This part closes the frame of a mobile disinfection robot and carries its lamp column and electronics. Datum: plan centre; x right, y rearward.

- Frame below: M6 at x = ±125 and ±235, y = ±166.
- Column: 70 mm pilot at (0, −30), six M8 on a 130 mm circle, 206 N m from a push.
- Scanner, 1.2 kg, hanging at (0, 333): four M5 on a 70 mm square. A cover sheet lies on top from y = 306; its two air vents, 50 × 10 mm at (±205, 358) along the cut corners, must stay open below.
- Hood posts: M6 at (±177, −170) and (±177, 126), directly over frame members.
- Covers: M4 at (−200, 0 and 200; −344), (±163, 374), (±242, 338).
- Electronics on top, M4: eight ballasts at x = ±25 and ±75, y = −273.5 and −130.5, 70.5 and 213.5; two lamp relays at x = −191.5 and −128.5, y = −124 and −76; router at (168, −111.5 and −8.5); inertial unit at (115.5 and 164.5, 40); earth screw at (105, −60). Lamp board: four M3 at x = −195 and −135, y = 5 and 95.
- Spring screws at (±213, 100) are turned from above with a 16 mm socket.
- Cables and cooling air pass at ends, corners and flanks.
- Room: x ±290, but only ±280 between y = −158 and 158, where the side covers slope in; y −357 to 389, all four corners cut.
- Light weight matters. 60 a year.

Everything here bolts to one flat surface, so the part is a flat plate: 5052 aluminium, 6 mm, laser cut. With its windows it weighs about 5 kg; steel of that thickness would weigh three times as much, and add about 10 kg to the robot.

The column's moment puts 4 × 206 / (6 × 0.13) = 1.1 kN on the worst M8. Six millimetres of aluminium hold fewer than five turns of that thread, so clinched steel nuts take these screws. The M4 holes are tapped directly.

Screw heads follow the neighbours. The scanner's are countersunk on top, because the cover sheet lies over two of them. The posts' are countersunk below, where the frame supports the plate. The frame's own M6 get 7 mm holes, to allow for a welded frame.

Four windows of 130 × 100 mm near the corners, two of 40 × 110 at the flanks and two of 150 × 40 at the ends pass cables and air. Two 24 mm holes admit the socket spanner.

CAD program (CadQuery, mm):

```python
"""Top plate."""

from math import cos, radians, sin
import cadquery as cq

CAP_SCREWS = [(s * x, y) for s in (-1, 1) for x, y in ((163, 374), (242, 338))]
LIP_SCREWS = [(x, -344) for x in (-200, 0, 200)]
VENT, VENT_AT, VENT_TURN = (50, 10), (205, 358), 34.5
TOWER_Y = -30
DECK_POSTS = [(x, y) for x in (-177, 177) for y in (-170, 126)]
FOOT_PCD = 130
FOOT_PILOT = (70, 4)
PLATE_T = 6
TOP_SCREWS = [(s * x, y) for s in (-1, 1) for x in (125, 235) for y in (-166, 166)]
WINDOW_R = 12
WINDOWS = {  # ways for cables and hands, each lined with edge trim: its size and places
    "Corner trim": ((130, 100), [(x, y) for x in (-180, 180) for y in (-258, 250)]),
    "Flank trim": ((40, 110), [(-232, 20), (232, 20)]),
    "End trim": ((150, 40), [(0, -305), (0, 250)]),
}
TOP_BOND = (105, -60)
SCANNER_Y = 333
SCANNER_SCREWS = 70
LAMP_BOARD_HOLES = (90, 60)
LAMP_BOARD_AT = (-165, 50)
AXLE_Y = 30
ARM_IN = 193
ARM_T = 40
ARM_MID = ARM_IN + ARM_T / 2
SPRING_Y = 70
CLEAR = {3: 3.4, 4: 4.5, 5: 5.5, 6: 6.6, 8: 9}  # ISO 273, medium
SINK_HEAD = 2.24  # head of an ISO 10642 screw, in diameters
CLINCH_HOLE = {3: 4.2, 4: 5.4, 6: 8.7, 8: 10.5}


def grid(dx, dy, centre=(0, 0)):
    """The corners of a rectangle."""
    return [(centre[0] + i * dx / 2, centre[1] + j * dy / 2) for i in (-1, 1) for j in (-1, 1)]


def both(half):
    """An outline from its right half."""
    return [*half, *((-x, y) for x, y in reversed(half))]


def window(width, height, radius, points=((0, 0),)):
    """Rounded rectangles, as deep as the plate."""
    return cq.Workplane("XY").pushPoints(points).rect(width, height).extrude(PLATE_T).edges("|Z").fillet(radius)


SCANNER_HOLES = grid(SCANNER_SCREWS, SCANNER_SCREWS, (0, SCANNER_Y))
LAMP_BOARD_SCREWS = grid(*LAMP_BOARD_HOLES[::-1], LAMP_BOARD_AT)

EAR = 12
UNITS = {"Lamp relay": 50, "Ballast": 130, "Router": 90, "Inertial unit": 36}  # lengths
BALLAST_X, BALLAST_Y = (-75, -25, 25, 75), 172
STANDS = {  # x, y and turn
    "Lamp relay": [(-160, y, 0) for y in (-76, -124)],
    "Ballast": [(x, TOWER_Y + s * BALLAST_Y, 90) for s in (-1, 1) for x in BALLAST_X],
    "Router": [(168, -60, 90)],
    "Inertial unit": [(140, AXLE_Y + 10, 0)],
}


def fixings():
    """Where the screws of the units stand in the plan."""
    points = []
    for name, length in UNITS.items():
        reach = (length + EAR + 1) / 2
        for x, y, turn in STANDS[name]:
            points += [(x + s * reach * cos(radians(turn)), y + s * reach * sin(radians(turn))) for s in (-1, 1)]
    return points


def make_top_plate():
    plate = (
        cq.Workplane("XY")
        .polyline(both([(240, -353), (272, -321), (272, 327), (186, 386)]))
        .close()
        .extrude(PLATE_T)
        .edges("|Z")
        .fillet(5)
    )
    for size, points in WINDOWS.values():
        plate = plate.cut(window(*size, WINDOW_R, points))
    for s in (-1, 1):
        vent = window(VENT[0] + 6, 44, 4).rotate((0, 0, 0), (0, 0, 1), -s * VENT_TURN)
        plate = plate.cut(vent.translate((s * (VENT_AT[0] + 7), VENT_AT[1] + 10, 0)))

    foot = cq.Workplane("XY", origin=(0, TOWER_Y, 0))
    plate = plate.cut(foot.circle((FOOT_PILOT[0] + 0.4) / 2).extrude(PLATE_T))
    plate = plate.cut(foot.polarArray(FOOT_PCD / 2, 0, 360, 6).circle(CLINCH_HOLE[8] / 2).extrude(PLATE_T))

    holes = [
        (4, LIP_SCREWS + CAP_SCREWS + [TOP_BOND] + fixings()),
        (24, [(s * ARM_MID, AXLE_Y + SPRING_Y) for s in (-1, 1)]),  # for the spring adjusters and their socket spanner
        (3, LAMP_BOARD_SCREWS),
        (7, TOP_SCREWS),  # ISO 273, coarse
    ]
    for diameter, points in holes:
        plate = plate.cut(cq.Workplane("XY").pushPoints(points).circle(diameter / 2).extrude(PLATE_T))

    top = cq.Workplane("XY", origin=(0, 0, PLATE_T))
    underside = cq.Workplane(cq.Plane(origin=(0, 0, 0), xDir=(1, 0, 0), normal=(0, 0, -1)))
    return (
        plate.copyWorkplane(top)
        .pushPoints(SCANNER_HOLES)
        .cskHole(CLEAR[5], SINK_HEAD * 5, 90)
        .copyWorkplane(underside)
        .pushPoints([(x, -y) for x, y in DECK_POSTS])  # y runs backwards on the underside
        .cskHole(CLEAR[6], SINK_HEAD * 6, 90)
    )


result = make_top_plate()
```
